This disc carries a servo's torque into the bracket of a robot's limb. A kit has sixteen, so 8,000 are made a year.

Datum: the servo's output face, on the axis; z outward. Millimetres.

- Servo: 25-tooth spline, 5.9 over the teeth and 5.4 at the roots, ending at z 4.75, with an M3 thread in its centre. A 13 boss round it is 1.5 high.
- Centre screw: M3 x 6, head 5.6 across.
- Bracket: 1.5 thick, lying at z 5.5. It slides on sideways with an 8.2 wide fork, and its M3 screws stand on a 14 circle.
- Other brackets and screw heads lie under the disc, up to z 1.65.
- Torque: 1.27 N·m at stall, in both directions.
- Pupils fit it by hand and may take it off several times.

Pupils will screw into this disc repeatedly, so it needs real metal threads. It is turned from 6061-T6, then broached and tapped.

The disc is 20 mm across and 3 mm thick, which gives each M3 screw one diameter of thread. Its back lies at z 2.5, clear of what is underneath. An 8 mm hub, 1.5 high, guides the bracket's fork, and a 0.5 mm chamfer on the rim lets the bracket ride on.

A 9 mm neck reaches down to 0.25 above the boss to gain spline length. A conical mouth starts the horn on the teeth, and a groove behind them lets the broach run out. That leaves 1.65 mm of full teeth. At stall they carry 1270 / 2.8 = 450 N over 25 flanks, under 50 MPa, which 6061-T6 stands easily.

The centre screw's head sinks into a 6 mm bore and clamps on a 1 mm floor above the spline.

The part in CadQuery (millimetres):

```python
"""Drive horn. The servo's output face, z = 0 in the brief, lies at z = 20.25 here."""

import math
import cadquery as cq

SHEET = 1.5
M3 = 3
M3_CLEAR = 3.2
LEAD_IN = 0.5  # chamfer on the disc's rim, over which the bracket slides on
SPLINE_D, SPLINE_ROOT, SPLINE_TEETH, SPLINE_TOP = 5.9, 5.4, 25, 25  # 25T servo spline
RING = 7
DISC_D, DISC_T, HUB_D = 20, 3, 8  # the disc holds one diameter of M3 thread
HORN_FACE = 25.75
HORN_NECK_D, HORN_FOOT, HORN_SEAT = 9, 22, 26
HEAD_ROOM = 6  # bore for the centre screw's head
HORN_HOLES = [(RING, 0), (0, RING), (0, -RING), (-RING, 0)]  # standard 25T disc horn: 4 x M3 on a 14 circle
SPLINE_PLAY = 0.02
SPLINE_MOUTH = 6.3  # the lead-in begins outside the teeth
CHIP_ROOM_D, CHIP_ROOM_W = 6.6, 0.9  # groove behind the teeth, in which the broach runs out


def spline_section(play=0.0):
    """Corners of the 25T servo spline."""
    radii = [(SPLINE_D, SPLINE_ROOT)[k % 2] / 2 + play for k in range(2 * SPLINE_TEETH)]
    return [(r * math.cos(k * math.pi / SPLINE_TEETH), r * math.sin(k * math.pi / SPLINE_TEETH)) for k, r in enumerate(radii)]


DRIVE_PROFILE = [(M3_CLEAR / 2, HORN_FOOT), (HORN_NECK_D / 2, HORN_FOOT), (HORN_NECK_D / 2, HORN_FACE - DISC_T), (DISC_D / 2, HORN_FACE - DISC_T), (DISC_D / 2, HORN_FACE),
                 (HUB_D / 2, HORN_FACE), (HUB_D / 2, HORN_FACE + SHEET), (HEAD_ROOM / 2, HORN_FACE + SHEET), (HEAD_ROOM / 2, HORN_SEAT), (M3_CLEAR / 2, HORN_SEAT)]
EDGE_BREAK = 0.3


def disc(profile):
    """A turned horn with its rim and hub chamfered, and four M3 holes on the standard 14 circle."""
    horn = cq.Workplane("XZ").polyline(profile).close().revolve(360, (0, 0), (0, 1))
    for corner, size in ((profile[3], EDGE_BREAK), (profile[4], LEAD_IN), (profile[6], EDGE_BREAK)):
        horn = (
            horn.edges("%CIRCLE")
            .filter(lambda e: math.dist((e.radius(), e.Center().z), corner) < 0.01)
            .chamfer(size)
        )
    holes = cq.Workplane("XY").pushPoints(HORN_HOLES).circle(M3 / 2).extrude(2 * HORN_FACE)
    return horn.cut(holes)


spline = (
    cq.Workplane("XY", origin=(0, 0, HORN_FOOT))
    .polyline(spline_section(SPLINE_PLAY))
    .close()
    .extrude(SPLINE_TOP - HORN_FOOT)
)
chip_room = cq.Workplane("XY", origin=(0, 0, SPLINE_TOP)).circle(CHIP_ROOM_D / 2).extrude(-CHIP_ROOM_W)
mouth = cq.Workplane(
    obj=cq.Solid.makeCone(SPLINE_MOUTH / 2, SPLINE_ROOT / 2, (SPLINE_MOUTH - SPLINE_ROOT) / 2, cq.Vector(0, 0, HORN_FOOT))
)

result = disc(DRIVE_PROFILE).cut(spline).cut(chip_room).cut(mouth)
```
